A servo motor behind a robot's elbow turns the tool flange through a spur gear pair, and this is the gear on the motor. Measured from the motor's flange, its 19 mm shaft runs from a shoulder at 6 mm to its end at 54 mm, with a 6 mm wide key and an M6 thread in the end. The mating wheel has 46 teeth of module 2, lies 72 mm off the shaft and spans 21.5 to 36 mm. A second wheel on the same axis, 108 mm across its tips, spans 42 to 55 mm and must be missed. The motor gives 8 N m for long and 18 N m in starts, up to 3,840 rpm, and reverses at every bag. The gears run in grease. One goes into each of 600 robots a year.

With module 2 and 72 mm between centres the pair has 72 teeth, so this gear gets 26. In starts they carry 18 / 0.026 = 690 N. Constant reversing wears soft flanks, so it is 16MnCr5: turned, hobbed, carburised and ground.

The teeth span 21 to 36 mm, opposite the wheel, and stop 6 mm short of the second one. The rest is a 32 mm sleeve, which passes the second wheel with 2 mm to spare: 72 - 54 - 16.

The sleeve begins at the shaft's shoulder and ends at 57 mm, 3 mm beyond the shaft. A washer and the M6 screw can therefore clamp the gear against the shoulder, while the key carries the torque. Over the keyway the sleeve still has 3.7 mm of wall.

CAD program (CadQuery, mm):

```python
"""J5 pinion."""

import math
import cadquery as cq

KEYS = {19: (6, 6, 3.5)}  # shaft: width, height, depth in the shaft


def spaced(count, first=0.0):
    return [first + 360 * k / count for k in range(count)]


def polar(r, angle):
    return r * math.cos(math.radians(angle)), r * math.sin(math.radians(angle))


def keyway_top(d):
    return d / 2 - KEYS[d][2] + KEYS[d][1] + 0.3


WRIST_MODULE, J5_PINION = 2, 26
BACKLASH = 0.15

# On a wrist motor's shaft, with z from the motor's flange.
SHAFT = 19
HUB = 32
PINION_START, PINION_END = 6, 57
FACE = (21, 36)
EDGE = 0.5


def involute_teeth(module, teeth, z):
    """20 degree teeth, 2.25 modules deep, the first on +x."""
    r = module * teeth / 2
    base, root, top = r * math.cos(math.radians(20)), r - 1.25 * module, r + module

    def unrolled(radius):
        a = math.acos(base / max(radius, base))
        return math.tan(a) - a

    def flank(middle, side, radius):
        return polar(radius, middle + side * math.degrees((math.pi * module / 2 - BACKLASH) / (2 * r) + unrolled(r) - unrolled(radius)))

    low = max(base, root)
    radii = [low + (top - low) * (k / 4) ** 1.5 for k in range(5)]
    profile = cq.Workplane("XY", origin=(0, 0, z)).moveTo(*flank(0, -1, root))
    for middle in spaced(teeth):
        if low > root:
            profile = profile.lineTo(*flank(middle, -1, low))
        profile = (
            profile
            .spline([flank(middle, -1, q) for q in radii[1:]], includeCurrent=True)
            .threePointArc(polar(top, middle), flank(middle, 1, top))
            .spline([flank(middle, 1, q) for q in radii[-2::-1]], includeCurrent=True)
        )
        if low > root:
            profile = profile.lineTo(*flank(middle, 1, root))
        profile = profile.threePointArc(polar(root, middle + 180 / teeth), flank(middle + 360 / teeth, -1, root))
    return profile.close()


length = PINION_END - PINION_START
gear = involute_teeth(WRIST_MODULE, J5_PINION, FACE[0]).extrude(FACE[1] - FACE[0])
keyway = cq.Workplane("XY", origin=(0, 0, -1)).box(keyway_top(SHAFT), KEYS[SHAFT][0], 201, centered=(False, True, False))

result = (
    cq.Workplane("XY", origin=(0, 0, PINION_START))
    .circle(HUB / 2)
    .extrude(length)
    .union(gear)
    .faces(">Z")
    .workplane(origin=(0, 0, PINION_END))
    .hole(SHAFT)
    .faces("<Z or >Z")
    .edges()
    .chamfer(EDGE)
    .cut(keyway)
)
```
